After its curve, a conveyor's returning belt hangs under the frame for a last straight stretch before the idler. This part carries one edge of it, and the same part must serve left and right. Lengths count from the end of the curve's guide, depths from the underside of the frame's lower flange, widths inward from the frame's outer face.
- Aluminium flange: 16 mm wide, 4 thick, ending at 412, with 6 mm free above its inner 4 mm. It has an M4 thread at 82, 10.5 in.
- A frame plate at 292 stands 20 in, down to depth 2.
- Belt: 12 thick, edge 7.5 in, underside at depth 17, moving away from the guide at up to 29 m/min. Each edge weighs 16 N/m.
- Idler axis: between 453 and 483. Support the belt close to it.
- Replaceable without dismantling the frame.
- Dry and dusty, 5 to 35 °C, no lubricant.
- Yearly need: 400.

The belt edge hangs below the flange, so the strip wraps round it as a channel with a ledge underneath. UHMW polyethylene runs dry, and the constant section is extruded, then sawn and drilled.

The ledge is 5 mm thick and reaches 10 mm under the belt. The channel is 13 mm high for a 12 mm belt, and its 5 mm wall leaves 2.5 mm at the side.

At 422 mm long, and starting 2 mm from the guide, the strip runs 12 mm past the end of the flange. That leaves 29 mm to the idler's axis at its nearest setting.

It hooks 3.5 mm over the flange's inner edge, and the frame plate stops it coming off sideways. One M4 screw holds it 80 mm from the end where the belt arrives. The remaining 342 mm grows toward the idler by 0.342 × 0.2 × 15 = 1 mm at 35 °C. The screw goes in from below, through a 9.4 mm hole in the ledge. Both ends are drilled alike, so the strip can be turned round for the other side.

The model, in FreeCAD:

```python
"""Return strip, drawn upside down.

x runs from the strip's middle, y inward from the frame's outer face, and z downward as fitted, with the flange's underside at z = 40.
STRIP_KEEPER_AT, RETURN_LEG and RETURN_END count from the end of the curve's arc, 208 before the end of its guide.
"""

import FreeCAD as App
import Part
from FreeCAD import Vector

CLEAR = {4: 4.5, 5: 5.5, 6: 6.6, 8: 9}
PROFILE_H = 80
PROFILE_W = 20
FLANGE_W, FLANGE_T = 16, 4
KEEPER_IN = 10.5  # tapped M4 holes in both flanges, from the outer face
STRIP_KEEPER_AT = 290
GUIDE_TOP, BED_Z, RIM_Z, LIP_Z = 62, 44, 46, 57
GUIDE_WALL, LIP_W = 5, 17.5
GUIDE_W = PROFILE_W - 0.5  # the frame plate, 20 in, keeps it on its flange, along which a worn one is drawn out
HOOK_TIP, HOOK_Z, HOOK_PLAY = 12.5, 32, 0.3
STRIP_GAP = 2
RETURN_LEG, RETURN_END = 208, 632  # the ends of the curve's guide and of this strip
RETURN_L = RETURN_END - RETURN_LEG - STRIP_GAP
RETURN_MID = RETURN_END - RETURN_L / 2
KEEPER_SUNK = 0.2
SINK = {d: 2.24 * d + 2 * KEEPER_SUNK for d in (4, 8)}  # countersinks for ISO 10642


def outline(points):
    return Part.Face(Part.makePolygon(points + points[:1]))


def guide_section(lip):
    """The strip's section, upside down; the lip is the ledge under the belt's edge."""
    seat, groove, foot = PROFILE_H / 2, PROFILE_H / 2 - FLANGE_T - HOOK_PLAY, FLANGE_W + HOOK_PLAY
    hook = [(0, seat), (foot, seat), (foot, groove), (HOOK_TIP, groove), (HOOK_TIP, HOOK_Z), (GUIDE_W, HOOK_Z), (GUIDE_W, BED_Z), (GUIDE_WALL, BED_Z)]
    wall = [(GUIDE_WALL, LIP_Z), (LIP_W, LIP_Z), (LIP_W, GUIDE_TOP), (0, GUIDE_TOP)] if lip else [(GUIDE_WALL, RIM_Z), (0, RIM_Z)]
    return outline([Vector(0, y, z) for y, z in hook + wall])


def keeper_hole(through_lip):
    """Room for the sunk M4 screw that keeps a strip from creeping, about z."""
    head, under = SINK[4] / 2, PROFILE_H / 2
    top = GUIDE_TOP if through_lip else BED_Z
    points = [(0, under), (CLEAR[4] / 2, under), (CLEAR[4] / 2, BED_Z - head + CLEAR[4] / 2), (head, BED_Z), (head, top + 1), (0, top + 1)]
    return outline([Vector(x, 0, z) for x, z in points]).revolve(Vector(0, 0, 0), Vector(0, 0, 1), 360)


lip = True
length = RETURN_L
middle = RETURN_MID

strip = guide_section(lip).translated(Vector(-length / 2, 0, 0)).extrude(Vector(length, 0, 0))
for end in (1, -1):
    strip = strip.cut(keeper_hole(lip).translated(Vector(end * (middle - STRIP_KEEPER_AT), KEEPER_IN, 0)))

result = strip
Part.show(result)
```
